The connector box at the foot of a robot is open on top, so that boards and wiring can be reached. It needs a removable lid.

Taken from the outer face of the box's front panel, and from the middle of its width:
- The box is 304 mm wide and 100 mm deep. The robot's cast base rises 102 mm behind the front face. A foam gasket on it, which reaches higher than the lid, is pressed from 3 to 2 mm by the rear edges of box and lid.
- Two M4 threads lie 11.5 mm behind the front face, at ±110 mm.
- Two M5 threads lie 90 mm behind it, also at ±110 mm.
- A foam gasket under the lid is pressed from 3 to 2 mm.
- Coolant drips from above. It must fall clear of the power socket, which stands 14 mm out from the front panel.
- The lid's edges are within reach of hands.
- 1,500 a year are needed.

Dripping coolant shapes this lid. It runs 26 mm past the front panel, so drops fall 12 mm clear of the power socket. At the back it stops level with the box, 2 mm short of the cast base, so it can't jam there, and its edge presses the base's gasket to 2 mm. With the full width, that makes a flat sheet of 126 × 304 mm.

DC01 sheet of 2 mm is stiff enough to press soft foam between four screws, and it needs no bends. The holes are 4.5 mm for the two M4 screws and 5.5 mm for the two M5, which leaves room for scatter between box and base.

The blank is laser-cut with 5 mm corner radii. The overhang puts its front edge where hands pass, so the whole outline is ground to a 0.4 mm chamfer on both faces. That also lets the paint cover the edge against rust.

The model, in CadQuery:

```python
"""Box roof. The origin is the middle of its underside, with x toward the cast base and z up; the front panel's outer face is at x = -37."""

import cadquery as cq

CLEAR = {3: 3.4, 4: 4.5, 5: 5.5, 6: 6.6, 8: 9, 10: 11, 12: 13.5, 16: 18}
EDGE_BREAK = 0.4
REAR_X = -260
BOX_X = -362
BOX_HALF = 152
VISOR = 26
SHEET = 2
SQUEEZED = 2
BOX_LIP = 19
BOX_SCREW_X = -272
ROOF_SCREW_Y = (-110, 110)
BOX_END = REAR_X - SQUEEZED

LIP_SCREWS = [(BOX_X + BOX_LIP - 7.5, y) for y in ROOF_SCREW_Y]
ROOF = (BOX_END - BOX_X + VISOR, 2 * BOX_HALF)
ROOF_X = BOX_X - VISOR + ROOF[0] / 2
ROOF_HOLES = [(CLEAR[5], [(BOX_SCREW_X - ROOF_X, y) for y in ROOF_SCREW_Y]), (CLEAR[4], [(x - ROOF_X, y) for x, y in LIP_SCREWS])]

roof = (
    cq.Workplane("XY")
    .box(*ROOF, SHEET, centered=(True, True, False))
    .edges("|Z")
    .fillet(5)
    .faces("|Z")
    .edges()
    .chamfer(EDGE_BREAK)
)

for d, points in ROOF_HOLES:
    roof = roof.faces(">Z").workplane(origin=(0, 0, 0)).pushPoints(points).hole(d)

result = roof
```
